A small four-pole, capacitor-run motor drives a vacuum pump at 1,400 rpm on 220 V, 50 Hz. Design the iron core that carries its windings.
- Rotor: 67.3 mm diameter, 62 mm long, with a radial air gap of 0.35 mm.
- Shell: a steel tube of 122.91 mm bore, which must hold the core without screws.
- Four M5 tie bolts run the full length inside the shell, on a 58.5 mm radius, 90° apart. The core may be turned to any angle to them.
- Windings: two phases, each in 12 slots. A slot takes 98 wires of 0.75 mm or 114 of 0.67 mm, plus 0.25 mm insulation, and should be less than half full of copper.
- Mean load is 2.2 N m, continuous, with the windings at up to 130 °C.
- 10,000 cores a year.

Alternating flux calls for thin insulated sheets, so the core is stamped from 0.5 mm M400-50A and interlocked: 124 sheets make 62 mm. The outside is ground to 123 mm, a 0.09 mm press fit in the shell, and the bore is stamped to 68 mm for the air gap.

The 24 slots widen outward, so the teeth between them stay parallel at 4.3 mm and carry flux evenly. A slot has about 97 mm². 98 wires of 0.44 mm² fill 43 mm² of it, or 45%. The mouths are 2.4 mm wide, for the wires to enter.

The tie bolts need notches in the yoke, which is otherwise 11.1 mm deep. They reach in to a 55.5 mm radius. Behind a slot they would leave 5.1 mm of iron; behind a tooth they leave 6.9 mm to the nearest slot. The notches therefore stand behind teeth, and the core is turned by half a slot pitch to suit the bolts.

The part in build123d (millimetres):

```python
"""Stator core."""

from math import cos, radians, sin, tan
from build123d import *

TIE_R = 58.5
STATOR_D = 123
STATOR_BORE = 68
STACK = 62
SLOTS, SLOT_IN, SLOT_OUT, SLOT_R, SLOT_MOUTH = 24, 35, 46.5, 3.9, 2.4
CUT = Mode.SUBTRACT


def slot_outline(inset=0):
    """A round-bottomed stator slot along x, between parallel teeth."""
    r, flare = SLOT_R - inset, radians(180 / SLOTS)
    x, y = SLOT_OUT - r * sin(flare), r * cos(flare)
    neck = y - (x - SLOT_IN) * tan(flare)
    with BuildSketch() as slot:
        with BuildLine():
            Polyline((x, y), (SLOT_IN, neck), (SLOT_IN, -neck), (x, -y))
            ThreePointArc((x, -y), (SLOT_OUT + r, 0), (x, y))
        make_face()
    return slot.sketch


stock = 0

slot = slot_outline()
with BuildPart() as core:
    with BuildSketch():
        Circle(STATOR_D / 2 + stock)
        Circle(STATOR_BORE / 2, mode=CUT)
        with PolarLocations(0, SLOTS):
            add(slot, mode=CUT)
        with PolarLocations(SLOT_IN, SLOTS):
            Rectangle(4, SLOT_MOUTH, mode=CUT)
        with PolarLocations(TIE_R + 3, 4, 45 - 180 / SLOTS):  # notches for the tie bolts lie behind teeth
            SlotCenterToCenter(6, 6, mode=CUT)
    extrude(amount=STACK / 2, both=True)

result = core.part
```
